Each driven wheel of a 1.2 t transport vehicle turns on a short axle. This part holds the axle's bearings and joins the gearbox to the chassis.

Distances are from the chassis plate's outer face, outboard positive.

- Chassis plate: 10 mm thick, 84 mm bore, eight M8 threads on a 102 mm circle. The gearbox, 80 mm in diameter, goes in from outside through the bore.
- Gearbox face at −45 mm, with a 51.95 mm spigot 3 mm long and four M5 threads on a 72 mm circle.
- Ball bearing 25 × 52 × 15 from −42 to −27; roller bearing 25 × 52 × 18 from −2 to +16; shaft seal 5 mm wide outside it.
- The wheel turns around the outer end: its cup is 122 mm wide, with its floor at +22.
- Wheel load 3.7 kN at +29.5, at 263 rpm.
- 200 a year.

The wheel's overhang decides the loads. The bearings' centres are 41.5 mm apart and the wheel stands 22.5 mm outside the outer one, so that one carries 3.7 × 64 / 41.5 = 5.7 kN and the inner one 2 kN.

Everything is round, so the housing is turned from 6061 bar and left uncoated. Each bearing enters from its own end and stops at its own shoulder, where the bore narrows to 44 mm. The inner seat is 3 mm deeper than its bearing and so centres the gearbox's spigot as well. Spigot and inner seat are cut in one chucking; the outer seat follows in jaws bored for the spigot.

Only the last 11 mm of the spigot are at fitting size, 83.95 mm. The rest is 82 mm, so it slides in freely. The flange is 118 mm wide and 10 mm thick, which fits the wheel's cup. The nose ends 1 mm short of the cup's floor. The gearbox's screws go in from outside, with their heads sunk through the flange into the spigot.

The part in build123d (millimetres):

```python
"""Axle housing. z = 0 is its inner face, at -45 mm in the brief, and +z points outboard.

DRIVE_PLATE_X and HOUSING_X are distances from the vehicle's centre line.
"""

import math
from build123d import *

CUT = Mode.SUBTRACT
CLEAR = {3: 3.4, 4: 4.5, 5: 5.5, 6: 6.6, 8: 9}


def ring(count, circle, start=0):
    turns = [math.radians(start + 360 * k / count) for k in range(count)]
    return [(circle / 2 * math.cos(a), circle / 2 * math.sin(a)) for a in turns]


LEAD_IN = 0.5
BEARING_D = 52
BEARING_W = 15
ROLLER_BEARING_W = 18
BEARING_SEAT_D, SHOULDER_D = BEARING_D - 0.02, 44  # N7
DRIVE_PLATE_X = 258
DRIVE_PLATE_T = 10
SPIGOT_D = 84
HOUSING_X, HOUSING_L, HOUSING_NOSE_D, FLANGE_D, FLANGE_T = 223, 66, 62, 118, 10
FLANGE_AT = DRIVE_PLATE_X + DRIVE_PLATE_T - HOUSING_X
PILOT_L, SEAL_W = 3, 5
BALL_SEAT = (PILOT_L, PILOT_L + BEARING_W)  # from the housing's inner face; this bearing locates the axle
ROLLER_SEAT = (HOUSING_L - SEAL_W - ROLLER_BEARING_W, HOUSING_L - SEAL_W)
FLANGE_HOLES, GEARBOX_HOLES, GEARBOX_BORE_DEPTH = ring(8, 102, 22.5), ring(4, 72, 45), 15


def outline(points):
    """A face through corners (u, v); a third number rounds that corner."""
    corners, edges = [], []
    for before, here, after in zip([points[-1], *points], points, [*points[1:], points[0]]):
        p = Vector(here[:2])
        if len(here) < 3:
            corners.append([p])
            continue
        a, b = (Vector(before[:2]) - p).normalized(), (Vector(after[:2]) - p).normalized()
        half = math.radians(a.get_angle(b)) / 2
        reach = here[2] / math.tan(half)
        corners.append([p + a * reach, p + (a + b).normalized() * (here[2] / math.sin(half) - here[2]), p + b * reach])
    for corner, after in zip(corners, [*corners[1:], corners[0]]):
        if len(corner) == 3:
            edges.append(Edge.make_three_point_arc(*corner))
        if (corner[-1] - after[0]).length > 1e-6:
            edges.append(Edge.make_line(corner[-1], after[0]))
    return Face(Wire(edges))


def rod(d, z0, z1, at=((0, 0),), mode=Mode.ADD):
    with Locations(*[(x, y, (z0 + z1) / 2) for x, y in at]):
        Cylinder(d / 2, abs(z1 - z0), mode=mode)


def bore(d, z0, z1, at=((0, 0),)):
    rod(d, z0, z1, at, CUT)


def turned(profile, mode=Mode.ADD):
    """Revolves (diameter, z) corners about z."""
    revolve(Plane.XZ * outline([(p[0] / 2, *p[1:]) for p in profile]), Axis.Z, mode=mode)


def chamfered(d, z0, z1, way=1):
    """The wall of a bore (or, with way -1, of a disc) with a lead-in at both ends."""
    return [(d + 2 * way * LEAD_IN, z0), (d, z0 + LEAD_IN), (d, z1 - LEAD_IN), (d + 2 * way * LEAD_IN, z1)]


HOUSING_SPIGOT = [(SPIGOT_D - 4, 0), (SPIGOT_D - 2, 1), (SPIGOT_D - 2, FLANGE_AT - 13), (SPIGOT_D - 0.05, FLANGE_AT - 11), (SPIGOT_D - 0.05, FLANGE_AT), (FLANGE_D - 1, FLANGE_AT), (FLANGE_D, FLANGE_AT + 0.5)]
HOUSING_NOSE = [(HOUSING_NOSE_D - 2, HOUSING_L), (HOUSING_NOSE_D, HOUSING_L - 1), (HOUSING_NOSE_D, FLANGE_AT + FLANGE_T), (FLANGE_D - 1, FLANGE_AT + FLANGE_T), (FLANGE_D, FLANGE_AT + FLANGE_T - 0.5)]
HOUSING_BORE = [*chamfered(BEARING_SEAT_D, 0, HOUSING_L)[:2], (BEARING_SEAT_D, BALL_SEAT[1]), (SHOULDER_D, BALL_SEAT[1]),
                (SHOULDER_D, ROLLER_SEAT[0]), (BEARING_SEAT_D, ROLLER_SEAT[0]), *chamfered(BEARING_SEAT_D, 0, HOUSING_L)[2:]]

with BuildPart() as p:
    turned([*HOUSING_SPIGOT, *HOUSING_NOSE[::-1], *HOUSING_BORE[::-1]])
    bore(CLEAR[8], FLANGE_AT, FLANGE_AT + FLANGE_T, FLANGE_HOLES)
    bore(CLEAR[5], 0, FLANGE_AT, GEARBOX_HOLES)
    bore(9, FLANGE_AT + FLANGE_T - GEARBOX_BORE_DEPTH, FLANGE_AT + FLANGE_T, GEARBOX_HOLES)

result = p.part
```
